- Visible skin on the outlet side of a wedge-shaped wing, which carries a machine's operator console.
- Datum in plan: the corner where the slanted face meets the machine's outlet plane. The wing's tip lies 395 mm outward and 100 mm back toward the loading end.
- Three shelves inside, at 232, 1,021 and 1,640 mm above the floor, follow that slant and are welded to the skin.
- It must span from 228 mm above the floor to the roof at 2,303 mm.
- At the tip, a light strip 40 mm wide is stuck on; its lead enters at 1,140 mm.
- On the slanted face, measured from the corner: the hood's front is screwed on at 126 mm, 1,340, 1,790 and 2,240 mm up; the console arm at 289 mm, 1,081 mm up, with M8 screws on 140 x 86 mm, a cable way of 40 mm and an 8 mm backing plate; a switch lead passes at 84 mm, 1,400 mm up.
- 200 a year.

The shelves and backing plate carry the console, so the skin only has to be flat, closed and paintable. It is 2 mm DC01 sheet, laser-cut and bent, 2,075 mm high in one piece, so no seam shows.

- At the tip it turns 76 degrees into a 37 mm flange, which gives the light strip a flat seat.
- At the corner it turns only 14 degrees, with an inside radius of 10 mm, into a 97 mm return.
- Four 9 mm holes and the 40 mm cable way match the console arm. The arm's screws clamp the skin against the backing plate, so 2 mm of sheet doesn't take the arm's moment.
- Three 4 mm pilot holes, 450 mm apart, take tapping screws for the hood's front.
- Holes of 12 and 16 mm pass the leads of light and switch; the larger one takes a grommet.

The model, in build123d:

```python
"""Wing outer. The corner that is the datum in plan lies at x = 0, y = -600; x points to the outlet, -y outward to the tip, and z up from the floor."""

from collections import namedtuple
from build123d import *

Screws = namedtuple("Screws", "kind d length way points")
CAP = "Cap screw"
TAPPING = "Tapping screw"
UP = (0, 0, 1)
LEFT = (-1, 0, 0)
BACK = (0, 1, 0)


def both(half, middle=0):
    return (middle - half, middle + half)


def row(count, pitch, middle=0):
    return [middle + pitch * (k - (count - 1) / 2) for k in range(count)]


def grid(xs, ys, zs=0):
    xs, ys, zs = [v if isinstance(v, (list, tuple)) else [v] for v in (xs, ys, zs)]
    return [(x, y, z) for x in xs for y in ys for z in zs]


def facing(way, *points):
    """Places at the points, each with its z along the way."""
    return [Plane(point, z_dir=way).location for point in points]


SHEET = 2
SOFT_BEND = 10
ALONG_Y = Plane((0, 0, 0), LEFT, BACK).location  # a piece's z along y, its y up
G_EIGHTH, G_QUARTER, G_HALF = 9.73, 13.16, 20.96  # ISO 228
ST = 4.8
ST_PILOT = 4
GLAND_D = 20  # cable gland M20 x 1.5
PITCH = {4: 0.7, ST: 1.6, 5: 0.8, 6: 1, 8: 1.25, 10: 1.5, 12: 1.75, 16: 2, GLAND_D: 1.5, 30: 3.5, G_EIGHTH: 0.907, G_QUARTER: 1.337, G_HALF: 1.814}
CLEARANCE = {4: 4.5, ST: 5.5, 5: 5.5, 6: 6.6, 8: 9, 10: 11, 12: 13.5, 16: 17.5}
SKIRT_Z = 228
TIE_Z = (232, 1021, 1640)
TIE_T = 5
HOOD_TOP = 2303
HOUSING_Y = -600
WING_TIP = -995
WING_NOSE = (-140, -100)
WING_LEAN = WING_NOSE[1] / (WING_TIP - HOUSING_Y)  # x for each mm of y along its outlet face
WING_OUTER = [(WING_NOSE[0] + 3, WING_TIP), (WING_NOSE[1], WING_TIP), (0, HOUSING_Y, SOFT_BEND), (0, -503)]
WING_FACE = Plane((0, HOUSING_Y, 0), (WING_LEAN, 1, 0), (1, -WING_LEAN, 0)).location  # x along it to the root, y up
LAP_ROWS = row(3, 450, 1790)
FASCIA_SCREWS = Screws(TAPPING, ST, 9.5, UP, grid(-126, LAP_ROWS, SHEET))
STRIP_LEAD, SWITCH_LEAD = Pos(sum(WING_NOSE) / 2, WING_TIP, 1140) * ALONG_Y, WING_FACE * Pos(-84, 1400)
GROMMET = (16, 11, 21, 18)  # hole, bore, rim and barb
ARM_PLATE = (170, 110, 8)
ARM_AT = WING_FACE * Pos(-289, TIE_Z[1] + TIE_T + ARM_PLATE[1] / 2)
ARM_SCREWS = Screws(CAP, 8, 20, UP, grid(both(70), both(43), ARM_PLATE[2]))
CUT = Mode.SUBTRACT
LOW = (Align.CENTER, Align.CENTER, Align.MIN)


def disc(diameter, z0, z1, at=((0, 0),), mode=Mode.ADD):
    """A cylinder from z0 to z1 at each place."""
    with Locations(*at), Locations((0, 0, min(z0, z1))):
        Cylinder(diameter / 2, abs(z1 - z0), align=LOW, mode=mode)


def bore(diameter, z0, z1, at=((0, 0),)):
    disc(diameter, z0, z1, at, CUT)


def prism(sketch, axis, start, end, mode=Mode.ADD):
    """Extrudes a sketch in (y, z) along X, in (x, z) along Y, or in (x, y) along Z."""
    low, high = sorted((start, end))
    plane = {"X": Plane.YZ.offset(low), "Y": Plane.XZ.offset(-high), "Z": Plane.XY.offset(low)}[axis]
    extrude(plane * sketch, high - low, dir=plane.z_dir, mode=mode)


def outline(corners):
    """A polygon of (u, v) or (u, v, radius)."""
    with BuildSketch() as sketch:
        Polygon(*[c[:2] for c in corners], align=None)
        for corner in corners:
            if len(corner) > 2:
                fillet(sketch.vertices().sort_by_distance((*corner[:2], 0))[0], corner[2])
    return sketch.sketch


def folded(path, thick=SHEET, radius=None):
    """The section of a bent sheet: the path of (u, v) or (u, v, inside radius) is one face, and the metal lies to its left."""
    points, insides = [Vector(*p[:2]) for p in path], [p[2] if len(p) > 2 else radius or thick for p in path]
    lefts = [Vector(a.Y - b.Y, b.X - a.X).normalized() for a, b in zip(points, points[1:])]
    face, back = [], []
    for point, inside, before, after in zip(points, insides, lefts[:1] + lefts, lefts + lefts[-1:]):
        other, turn = point + (before + after) * (thick / (1 + before.dot(after))), before.cross(after).Z
        radii = ((), ()) if abs(turn) < 1e-9 else ((inside + thick,), (inside,))[:: 1 if turn > 0 else -1]
        face.append((point.X, point.Y, *radii[0]))
        back.append((other.X, other.Y, *radii[1]))
    return outline(face + back[::-1])


def seats(screws, place=Location()):
    return [place * seat for seat in facing(screws.way, *screws.points)]


def drill(screws, place=Location()):
    """Clearance holes; place: where the screws' frame lies in the piece."""
    bore(CLEARANCE[screws.d], -screws.length, 0, seats(screws, place))


def tap(screws, place=Location(), past=None):
    """Tapped or pilot holes, to three pitches past the screws' tips if not given."""
    bore(ST_PILOT if screws.kind == TAPPING else screws.d, -screws.length - (past or 3 * PITCH[screws.d]), 0, seats(screws, place))


with BuildPart() as wall:
    prism(folded(WING_OUTER), "Z", SKIRT_Z, HOOD_TOP)
    tap(FASCIA_SCREWS, WING_FACE)
    drill(ARM_SCREWS, ARM_AT)
    bore(40, -SHEET, 0, [ARM_AT])  # the console's cables
    for d, place in ((12, STRIP_LEAD), (GROMMET[0], SWITCH_LEAD)):
        bore(d, *both(2 * SHEET), [place])

result = wall.part
```
